Two rails, a hundred a year, stand on a drone's deck and carry a tilting plate with a 4 kg camera. Measured along the rail from the aircraft's centre, tail positive, and up from the deck, M4 screws with 9 mm washers hold each rail at ±27; the plate hinges at 38, height 17, on a 4.46 mm sleeve, in a space 9 mm wide, and at level its underside is 13.5 mm above the deck. A strut of 31.5 mm, pivoted on the plate 22 mm from the hinge, is clamped to the rail's inner side by an M3 screw at height 5, which travels from −13.1 at level to 7.2 at 45°. The user must be able to read the angle, and near level the hinge and the strut's foot push the rail in opposite directions with about 290 N each.

Hinge and strut foot work against each other, so both belong in one solid piece. I mill it from aluminium 6061-T6, with the hinge hole and the slot cut from the side.

The rail is a 9 × 10 mm bar with a knuckle at the rear, 7 mm long and rounded over the hinge. At the knuckle's root, 7 mm below the hinge, the stress is 290 × 7 / (9 × 7²/6) = 28 MPa, about a tenth of the metal's yield strength. A 2.2 mm radius in front eases that corner and suits the cutter.

The 4.5 mm hinge hole fits the sleeve closely; the metal beside it is 1.25 mm thick. The strut's screw runs in a 3.1 mm slot whose ends are the stops at 0 and 45°. Shallow ticks on top mark 10, 20, 30, 40 and 45°.

Notches 2 mm deep seat the M4 washers and leave the screw heads 2.5 mm below the level plate.

The model, in build123d:

```python
"""Rail. Stands on z = 0. The ticks mark 10, 20, 30, 40 and 45 degrees; the slot's ends are the stops."""

import math
from build123d import *

SLEEVE_WALL = 1
FLOOR_T, POST_H, ROOF_T, SPACER_H = 4, 74, 4, 12
PLATE_T, BAY_H, ARM_T, DECK_T = 3, 35, 10, 4
FLOOR_Z = SLEEVE_WALL
POST_Z = FLOOR_Z + FLOOR_T
ROOF_Z = POST_Z + POST_H
SPACER_Z = ROOF_Z + ROOF_T
BOTTOM_Z = SPACER_Z + SPACER_H
BAY_Z = BOTTOM_Z + PLATE_T
MAIN_Z = BAY_Z + BAY_H
MAIN_TOP = MAIN_Z + PLATE_T
DECK_Z = MAIN_TOP + ARM_T
DECK_TOP = DECK_Z + DECK_T
CLEAR = {2: 2.4, 2.5: 2.9, 3: 3.4, 4: 4.5}
HINGE_Y = 38
HINGE_Z = 167
TILT_RANGE = (0, 45)
TICKS = (10, 20, 30, 40, 45)
RAIL_W = 9
RAIL_H = 10
RAIL_FRONT = -43
RAIL_SCREW_Y = 27
KNUCKLE_R = 3.5
RAIL_NOTCH = (10, 2)
SLIDER_Z, SLIDER_SLOT = DECK_TOP + RAIL_H / 2, 3.1
STRUT_S = 22
STRUT_L = 31.5
PIVOT_HOLE = 4.5
HIGH = (Align.CENTER, Align.CENTER, Align.MAX)


def sin(degrees):
    return math.sin(math.radians(degrees))


def cos(degrees):
    return math.cos(math.radians(degrees))


def outline(corners):
    """A sketch through corners (x, y, radius), each rounded by its own radius."""
    with BuildSketch(mode=Mode.PRIVATE) as sketch:
        with BuildLine():
            FilletPolyline(*[c[:2] for c in corners], radius=[c[2] for c in corners], close=True)
        make_face()
    face = sketch.face()
    return face if face.normal_at().Z > 0 else -face


def slider_y(tilt):
    """Where the struts' feet stand at that tilt."""
    drop = HINGE_Z + STRUT_S * sin(tilt) - SLIDER_Z
    return HINGE_Y - STRUT_S * cos(tilt) - math.sqrt(STRUT_L**2 - drop**2)


TICK = (3.5, 1, 0.3)  # half length, width, depth
RAIL_PROFILE = [(RAIL_FRONT, 0, 0.5), (HINGE_Y + KNUCKLE_R, 0, 0.5), (HINGE_Y + KNUCKLE_R, HINGE_Z - DECK_TOP + KNUCKLE_R, KNUCKLE_R - 0.1),
                (HINGE_Y - KNUCKLE_R, HINGE_Z - DECK_TOP + KNUCKLE_R, KNUCKLE_R - 0.1), (HINGE_Y - KNUCKLE_R, RAIL_H, 2.2), (RAIL_FRONT, RAIL_H, 1)]

ends = [slider_y(t) for t in TILT_RANGE]
with BuildPart() as part:
    extrude(Plane.YZ * outline(RAIL_PROFILE), RAIL_W / 2, both=True)
    with BuildSketch(Plane.YZ):
        with Locations((sum(ends) / 2, SLIDER_Z - DECK_TOP)):
            SlotCenterToCenter(ends[1] - ends[0], SLIDER_SLOT)
        with Locations((HINGE_Y, HINGE_Z - DECK_TOP)):
            Circle(PIVOT_HOLE / 2)
    extrude(amount=RAIL_W, both=True, mode=Mode.SUBTRACT)
    with Locations((0, RAIL_SCREW_Y, RAIL_H), (0, -RAIL_SCREW_Y, RAIL_H)):
        Box(RAIL_W, *RAIL_NOTCH, align=HIGH, mode=Mode.SUBTRACT)
        Hole(CLEAR[4] / 2)
    with BuildSketch(Plane.XY.offset(RAIL_H)):
        with Locations(*[(0, slider_y(t)) for t in TICKS]):
            SlotCenterToCenter(2 * TICK[0], TICK[1])
    extrude(amount=-TICK[2], mode=Mode.SUBTRACT)

result = part.part
```
